An installer marks each end of a camera scanner's sweep with one of these, by hand and without tools, and may move it later; at two per unit, 40,000 are needed a year. It fits the rim of a turning cap, 55 mm in radius and 2 mm thick, its upper edge rounded to 0.8 mm, with teeth below it, at radii of 52 to 54.6 mm, that leave slots at least 1.4 mm wide every 5°, and a rounded ridge on top, 3.4 mm wide and 1.2 mm high, at radius 46.8. Through the slot it must strike a pivoted lever's round-edged paddle at radii of 49.8 to 51.8 mm, whose top is 1.2 mm below the rim's underside, and bear 31 N sideways; two may stand in neighbouring slots, and beyond radius 53.5 a camera plate passes 4.6 mm above that underside.

Snapping on and off again and again needs a springy, tough plastic, so acetal. Barb, heel and tab all lie in one profile, so I mould it sideways: the barb then needs no slide in the tool.

The finger is 1.3 mm wide and 3.4 mm deep and reaches in to radius 47.2. The teeth support it in to radius 52, and the paddle's round edge bears on it near the middle of its thickness, at about 50.8. That leaves 1.2 mm free; I count 1.5 to allow for the lever's swing, so 31 N bends it at 31 × 1.5 / 0.96 = 48 MPa, below acetal's yield of about 65.

A 1.6 mm arm goes over the ridge and drops a 0.6 mm barb behind it, with 0.2 mm of preload so that it doesn't rattle. I expect about 7 N to pull it off, to be tested. A heel on the rim stops it rocking, and stays 3.9 mm high so that the camera plate clears it. The body is 4.4 mm wide and narrows inward, which lets two sit side by side. A ribbed tab, 4.8 mm long, gives the fingers a grip.

CAD program (build123d, mm):

```python
"""Stop clip. Its finger passes through a slot, its heel lies on the rim, and its barb is drawn into the flank of the cap's ring."""

from build123d import *

LEAD_IN = 0.4
CAP_R = 55
CAP_WALL = 2
CAP_H = 6.5
RING_R, RING_W, RING_H = 46.8, 3.4, 1.2
STRIKE_R = 47.2
CLIP_W, CLIP_NOSE_W, CLIP_T, CLIP_ARM, CLIP_PLAY = 4.4, 3.5, 2.4, 1.6, 0.05
CLIP_HEEL, CLIP_HEEL_T = 2.4, 1.9  # lies on the rim, low enough for the tilted plate to pass
BARB, BARB_PRELOAD = 0.6, 0.2  # about 7 N pull it off
TAB_L, TAB_T, TAB_RIB = 4.8, 2, 0.5
FINGER_W, FINGER_H = 1.3, 3.4  # short and parallel, so that it bears near the teeth's roots


def mirrored(corners):
    """The other half of an outline that is symmetric about x."""
    return [(x, -y, *radius) for x, y, *radius in reversed(corners)]


def rounded(corners):
    """A closed outline through corners (x, y) or (x, y, radius)."""
    with BuildSketch(mode=Mode.PRIVATE) as sketch:
        with BuildLine():
            Polyline([c[:2] for c in corners], close=True)
        make_face()
        for corner in corners:
            if len(corner) == 3:
                fillet(sketch.vertices().sort_by_distance((*corner[:2], 0))[0], corner[2])
    face = sketch.sketch.face()
    return face if face.normal_at().Z > 0 else -face


back, crest, heel_top = CAP_R + CLIP_PLAY, CAP_WALL + RING_H, CAP_WALL + CLIP_HEEL_T
outside, roof = back + CLIP_T, crest + 0.1
ring_arc = (RING_W ** 2 / 4 + RING_H ** 2) / (2 * RING_H)
hook, tip = RING_R - (ring_arc ** 2 - (ring_arc - BARB) ** 2) ** 0.5, crest - BARB - BARB_PRELOAD
nose_r = hook - 1.9
ribbed = [(outside + TAB_L * i / 4, TAB_T / 2 + TAB_RIB * (i % 2 == 0)) for i in range(5)]
with BuildPart() as clip:
    with BuildSketch(Plane.XZ):
        add(rounded([(back, -FINGER_H), (outside, -FINGER_H, 0.6), *[(x, -z) for x, z in ribbed], *reversed(ribbed), (outside, heel_top, 1.2),
                     (back - CLIP_HEEL + 0.4, heel_top), (RING_R + RING_W * 0.8, roof + CLIP_ARM, 3), (nose_r, roof + CLIP_ARM, 0.6), (nose_r, roof), (hook - 0.4, tip), (hook, tip),
                     (hook + 0.4, roof), (RING_R + RING_W / 2, roof), (back - CLIP_HEEL, CAP_WALL), (back, CAP_WALL, 0.5)]))
    extrude(amount=CLIP_W / 2, both=True)
    with BuildSketch():  # narrows inward, so that two clips stand in neighbouring slots
        half = [(nose_r, CLIP_NOSE_W / 2), (back - CLIP_HEEL, CLIP_W / 2), (outside + TAB_L, CLIP_W / 2)]
        add(rounded(half + mirrored(half)))
    extrude(amount=CAP_H, both=True, mode=Mode.INTERSECT)
    with Locations((STRIKE_R, 0, 0)):
        Box(back - STRIKE_R, FINGER_W, FINGER_H, align=(Align.MIN, Align.CENTER, Align.MAX))
    chamfer(clip.edges().filter_by(Axis.Y).filter_by_position(Axis.X, STRIKE_R - 0.01, STRIKE_R + 0.01).sort_by(Axis.Z)[-1], LEAD_IN)

result = clip.part
```
